Service staff must be able to read a gearbox's type and serial number after years in oily wood dust, on a barrel that reaches about 100 °C. The plate lies on the barrel's 78 mm round waist, where, from the barrel's rear face, the surface is free from 7 to 32 mm and, between two screw heads, over ±39° round the middle of the front; two blind 2 mm holes, 2.3 mm deep, wait at ±27° and 18 mm height. Nothing loads it, and the yearly need is 1,500.

Heat and oil would lift a glued label in time, so this is a metal plate held by pins in the two holes. It is laser-cut from 0.8 mm 5052 sheet, which takes marking well and rolls without cracking, then curved to the barrel's 78 mm diameter so that it lies flat on the surface.

- It is 22 mm high. Centred on the pins' height it covers 7 to 29 mm, inside the free band.
- It spans 62°, about 42 mm along the curve, and stays 8° short of the screw heads at each end.
- The holes are 2.3 mm for 2 mm pins, which absorbs small errors from rolling.
- From each hole's middle to the end there are 4°, close to 3 mm, so the pins hold the ends down.
- Corners have a 1.5 mm radius, so that they don't catch a cleaning cloth.

A blank plate would tell no one the type or serial number, and print could wear off under oil and wiping. So both are engraved about 0.1 mm deep while the plate is still flat, the type above the pins and the number below, 1 mm clear of the pins' 3.5 mm heads. Capitals and figures are 5.5 mm high and small letters 3 mm, in strokes 0.5 mm wide.

The brief gives no type code, so P80-5 says what the gearbox is: planetary, 80 mm square, 5:1. If the lead engineer has another code, that text changes, and any letter that the program lacks is added to its strokes, which must run level or upright. The serial number, 00001 in the program, counts up from plate to plate.

The part in CadQuery (millimetres):

```python
"""Name plate."""

import math
import cadquery as cq


BARREL_D = 78
PLATE_T = 0.8
PLATE_ARC = 62
PLATE_H = 22
PLATE_R = 1.5
PLATE_HOLE = 2.3
PLATE_PIN_ANGLES = (243, 297)
PLATE_TEXT = [(5.5, "TYPE P80-5"), (-5.5, "no 00001")]  # height of each line's middle; the serial number counts up from plate to plate
SIGN_W, SIGN_H, LINE_W = 2, 5, 0.5  # a character between the middles of its strokes, and the strokes' width
SIGN_STEP = 5  # degrees from one character to the next
SIGN_DEPTH = 0.11  # at a character's middle, and 0.09 at its sides, since its floor is drawn flat
# Each character's strokes run from key to key of a number pad, with 7 8 9 at the top
STROKES = {
    "0": "17931", "1": "82", "2": "796413", "3": "7931 46", "4": "746 93", "5": "974631", "6": "971364", "7": "793", "8": "17931 46", "9": "647931",
    "T": "79 82", "Y": "7469 52", "P": "17964", "E": "9713 46", "n": "1463", "o": "14631", "-": "46"}


def inward(angle, radius, z):
    """A workplane on the side, facing away from the axis, with its x along the barrel's turn and its y up."""
    c, s = math.cos(math.radians(angle)), math.sin(math.radians(angle))
    return cq.Workplane(cq.Plane(origin=(radius * c, radius * s, z), xDir=(-s, c, 0), normal=(c, s, 0)))


def engraving(sign):
    """The strokes of one character."""
    def key(k):
        return ((int(k) - 1) % 3 - 1) * SIGN_W / 2, ((int(k) - 1) // 3 - 1) * SIGN_H / 2

    sketch = cq.Sketch()
    for stroke in STROKES[sign].split():
        for (ax, ay), (bx, by) in zip(map(key, stroke), map(key, stroke[1:])):
            sketch = (
                sketch.push([((ax + bx) / 2, (ay + by) / 2)])
                .rect(abs(bx - ax) + LINE_W, abs(by - ay) + LINE_W)
                .reset()
            )
    return sketch.clean()


def make_name_plate():
    """Rolled to the barrel; its middle lies on +x, and z = 0 is the pins' height, 18 above the barrel's rear face."""
    plate = (
        cq.Workplane("XZ")
        .center(0, 0)
        .moveTo(BARREL_D / 2 + PLATE_T / 2, 0)
        .rect(PLATE_T, PLATE_H)
        .revolve(PLATE_ARC, (0, 0, 0), (0, 1, 0))
        .rotate((0, 0, 0), (0, 0, 1), -PLATE_ARC / 2)
        .edges("%LINE and (not |Z)")
        .fillet(PLATE_R)
    )
    for a in PLATE_PIN_ANGLES:
        plate = plate.cut(inward(a - 270, BARREL_D / 2 + 1, 0).circle(PLATE_HOLE / 2).extrude(-2))
    for z, text in PLATE_TEXT:
        for k, sign in enumerate(text):
            if sign != " ":
                angle = (k - (len(text) - 1) / 2) * SIGN_STEP
                floor = inward(angle, BARREL_D / 2 + PLATE_T - SIGN_DEPTH, z)
                plate = plate.cut(floor.placeSketch(engraving(sign)).extrude(1))
    return plate


result = make_name_plate()
```
